A drone's battery slides down between two guides, and something has to keep it there until a finger lets it go. That is your part, 300 a year.

It sits in a slot 10.6 mm wide in one guide, on a 6 mm pin. From the pin, x points away from the battery and y up. The slot ends at x = 24, and the guide's top is at y = 18. A spring of 8 mm diameter lies along x at y = -18. Its far end is at x = 26, and it presses with about 8 N when 22 mm long.

Beside the slot the battery's face is at x = -8, with a pocket to x = -15 whose lower edge is at y = -36.2. Above y = 18 its face is at x = 12.

The battery weighs 14.8 kg; assume it can pull up with its own weight. It must never work the catch open by lifting. Gloves, dust and spray are normal.

A flat lever does all of this, so I cut it by laser from 10 mm 6061, which leaves 0.6 mm of play in the slot. The pivot is reamed, the spring's 2 mm seat is drilled, and the piece is anodised.

The nose reaches x = -13.5, so it overlaps the pocket's edge by 5.5 mm. Its underside is at y = -34, and the battery can rise 2.2 mm before it is held. The nose lies on the battery's side of the pin: an upward pull of 145 N turns it further into the pocket, never out.

The lever's upper arm rises to y = 66, where a gloved finger reaches it, and is pushed toward the battery. At rest its back lies against the slot's end. After 12° the heel below meets the same face. The nose has then drawn back to x = -6.7, clear of the battery, and the lever's upper arm still misses the battery by more than 1.5 mm.

The model, in build123d:

```python
"""Battery catch."""

import math
from collections import namedtuple
from functools import cache
from build123d import *

RAIL_H = 64
FORK_DEPTH = 31
PAWL_AT = (7, 14)
PAWL_T = 10
PAWL_NOSE = (-13.5, -34)
PAWL_OPEN = 12
PAWL_SPRING_Z = -18
PAWL_SPRING_D = 8
PAWL_FITTED = 22
PAWL_SEAT = 2
LATCH_PIN = 6
STALK_THREAD = 24
FEED_THREAD = 45
G18, G14 = 9.73, 13.16  # G1/8 and G1/4 pipe threads
OUTLET_THREAD = 26
PITCH = {3: 0.5, 4: 0.7, 5: 0.8, 6: 1, 8: 1.25, 10: 1.5, 12: 1.5, G18: 0.907, G14: 1.337, STALK_THREAD: 1.5, OUTLET_THREAD: 1.5, FEED_THREAD: 1.5}
DOWN = (0, 0, -1)
ON_BASE = (Align.CENTER, Align.CENTER, Align.MIN)
Bore = namedtuple("Bore", "at along d depth kind sink", defaults=["drill", 0])


def sin(angle):
    return math.sin(math.radians(angle))


def cos(angle):
    return math.cos(math.radians(angle))


def tan(angle):
    return math.tan(math.radians(angle))


def facing(at, way):
    """A place whose Z points along way."""
    return Location(Plane(at, z_dir=way))


def rod(at, along, d, length, mode=Mode.ADD, draft=0):
    """A cylinder, or a cone that narrows by its draft, on the piece being built."""
    with Locations(facing(at, along)):
        if draft:
            Cone(d / 2, d / 2 - length * tan(draft), length, align=ON_BASE, mode=mode)
        else:
            Cylinder(d / 2, length, align=ON_BASE, mode=mode)


def drill(bores):
    """Holes in the piece being built; a blind thread has three pitches of pilot hole behind it."""
    for bore in bores:
        rod(bore.at, bore.along, bore.d, bore.depth, Mode.SUBTRACT)
        if bore.kind == "tap":
            rod(bore.at, bore.along, bore.d - PITCH[bore.d], bore.depth + 3 * PITCH[bore.d], Mode.SUBTRACT)
        if bore.sink:
            rod(bore.at, bore.along, bore.sink, (bore.sink - bore.d) / 2 + 0.2, Mode.SUBTRACT, draft=45)


def outline(points):
    """A face through (x, y) corners; a third number rounds that corner."""
    turning = sum(a[0] * b[1] - a[1] * b[0] for a, b in zip(points, [*points[1:], points[0]]))
    with BuildSketch() as face:
        Polygon(*[tuple(p[:2]) for p in points][:: 1 if turning > 0 else -1], align=None)
        for x, y, radius in (p for p in points if len(p) > 2):
            fillet(face.vertices().sort_by_distance((x, y, 0))[0], radius)
    return face.sketch


FORK_END = FORK_DEPTH - PAWL_AT[0]
PAWL_BACK, PAWL_HEEL = FORK_END + 2 * PAWL_SEAT - PAWL_FITTED, (FORK_END + PAWL_NOSE[1] * sin(PAWL_OPEN)) / cos(PAWL_OPEN)
PAWL_BORES = [Bore((0, 0, PAWL_T / 2), DOWN, LATCH_PIN + 0.05, PAWL_T, "ream"), Bore((PAWL_BACK, PAWL_SPRING_Z, 0), (-1, 0, 0), PAWL_SPRING_D + 0.6, PAWL_SEAT, "flat")]


def pawl_plan():
    (tip, low), top = PAWL_NOSE, RAIL_H / 2 - PAWL_AT[1]
    return outline([(tip, low), (PAWL_HEEL, low), (PAWL_HEEL - 1, low + 6, 1), (PAWL_BACK, low + 8, 2), (PAWL_BACK, -5, 4), (FORK_END, 6, 3), (FORK_END, top + 1, 5),
                    (38, 66, 3), (29, 66, 3), (17, 13, 6), (-6.5, 6.5, 6), (-6.5, -10, 20), (tip, low + 3, 2)])


@cache
def make_battery_catch():
    with BuildPart() as catch:
        extrude(pawl_plan(), amount=PAWL_T / 2, both=True)
        drill(PAWL_BORES)
    return catch.part


result = make_battery_catch()
```
